- Carries and drives one wheel of a 1,370 kg floor robot.
- Datum: outer face of the outboard bearing; inboard is positive.
- Two 6208 bearings (bore 40) at 0 to 18 and 47 to 65 mm, with a spacer between them.
- A reducer's hollow output, bore 40.04 to slide on, with a 12 mm keyway, at 65 to 215 mm. An M10 screw and washer at its far end clamp the whole stack.
- A lip seal for a 50 mm shaft at −15 to −7 mm. The housing's 80 mm bore ends at −25 mm.
- The wheel seats at −40 mm, with a 60 mm centring bore and six M10 screws on a 90 mm circle. The tyre's middle is at −26 mm.
- Load: 5 kN on the wheel; 365 N m continuous, 730 N m peak.
- Abrasive concrete dust. 300 a year.

Wheel flange and shaft are one turned piece, so no joint between them has to carry the peak torque. A 115 × 12 mm flange takes the six tapped holes, and a 59.9 mm pilot centres the wheel.

The 40 mm journal is ground to 40.01 for a light press in the bearings. It ends 0.5 mm short of the reducer's sleeve, so the end washer clamps sleeve, rings and spacer against the shoulder and not the shaft's own end.

Bending at the outboard bearing is 5 kN × 35 mm = 175 N m, or 28 MPa. Peak torque gives about 63 MPa of shear at the 5 mm deep keyseat. 42CrMo4 carries both and can be hardened where the seal runs.

Grit would wear a soft seal land, so the 50 mm land is hardened and ground. Outboard of it a 79 mm collar enters the 80 mm bore by 7 mm, leaving a 0.5 mm gap to pack with grease.

The model, in build123d:

```python
"""Stub axle. z runs inboard; the brief's datum, the outboard bearing's outer face, is at z = -45."""

import math
from build123d import *

T = 2  # a hole's depth where none is given
HUB_D = 115
HUB_PCD = 90
SHAFT = 40
SEAL_D = 50
LABYRINTH = (79, -63)
LOWER_BEARING = -45
FLANGE_Z0 = -85
FLANGE_Z1 = -73
PILOT = 60
AXLE_END = 170
KEY_W = 12
KEY_H = 8
KEY_DEPTH = 5
AXLE_KEY = (95, 70)


def polar(r, angle):
    return r * math.cos(math.radians(angle)), r * math.sin(math.radians(angle))


def circle_of(pcd, count, start=0):
    return [polar(pcd / 2, start + k * 360 / count) for k in range(count)]


def figure(points):
    """A polygon; a third number rounds that corner."""
    with BuildSketch() as sketch:
        Polygon(*[p[:2] for p in points], align=None)
        for x, y, r in (p for p in points if len(p) == 3):
            fillet(sketch.vertices().sort_by_distance((x, y, 0))[0], r)
    return sketch.sketch


def rounds(places, d, z0, z1, mode=Mode.ADD, plane=Plane.XY):
    if places:
        with BuildSketch(plane.offset(z0)) as sketch, Locations(*places):
            Circle(d / 2)
        extrude(sketch.sketch, amount=z1 - z0, dir=plane.z_dir, mode=mode)


def holes(places, d, z1=T, z0=0, plane=Plane.XY):
    rounds(places, d, z0, z1, Mode.SUBTRACT, plane)


def stepped(z0, steps, inside=False, edge=0.5):
    """The line (r, z) of steps (diameter, up to z) from z0 on, with a lead-in chamfer on each outer corner."""
    way, line = (-1 if inside else 1), []
    for k, (d, z1) in enumerate(steps):
        proud = [not 0 <= n < len(steps) or way * (d - steps[n][0]) > 2 * edge for n in (k - 1, k + 1)]
        line += [(d / 2 - way * edge, z0), (d / 2, z0 + edge)] if proud[0] else [(d / 2, z0)]
        line += [(d / 2, z1 - edge), (d / 2 - way * edge, z1)] if proud[1] else [(d / 2, z1)]
        z0 = z1
    return line


def spun(points, mode=Mode.ADD):
    revolve(Plane.XZ * figure(points), Axis.Z, mode=mode)


def turned(z0, outside, bore=()):
    spun(stepped(z0, outside) + (stepped(z0, bore, True)[::-1] if bore else [(0, outside[-1][1]), (0, z0)]))


def key_shape(middle, length, mode):
    with BuildSketch(Plane.YZ.offset(SHAFT / 2 - KEY_DEPTH)) as sketch, Locations((0, middle)):
        SlotOverall(length, KEY_W, rotation=90)
    extrude(sketch.sketch, amount=KEY_H, dir=(1, 0, 0), mode=mode)


ORIGIN = [(0, 0)]
JOURNAL = SHAFT + 0.01
AXLE = (FLANGE_Z0 - 8, [(PILOT - 0.1, FLANGE_Z0), (HUB_D, FLANGE_Z1), LABYRINTH, (SEAL_D, LOWER_BEARING), (JOURNAL, AXLE_END - 0.5)])
END_TAP = 26

with BuildPart() as part:
    turned(*AXLE)
    holes(circle_of(HUB_PCD, 6), 10, FLANGE_Z1, FLANGE_Z0)
    holes(ORIGIN, 10, AXLE_END, AXLE_END - END_TAP)
    key_shape(*AXLE_KEY, Mode.SUBTRACT)

result = part.part
```
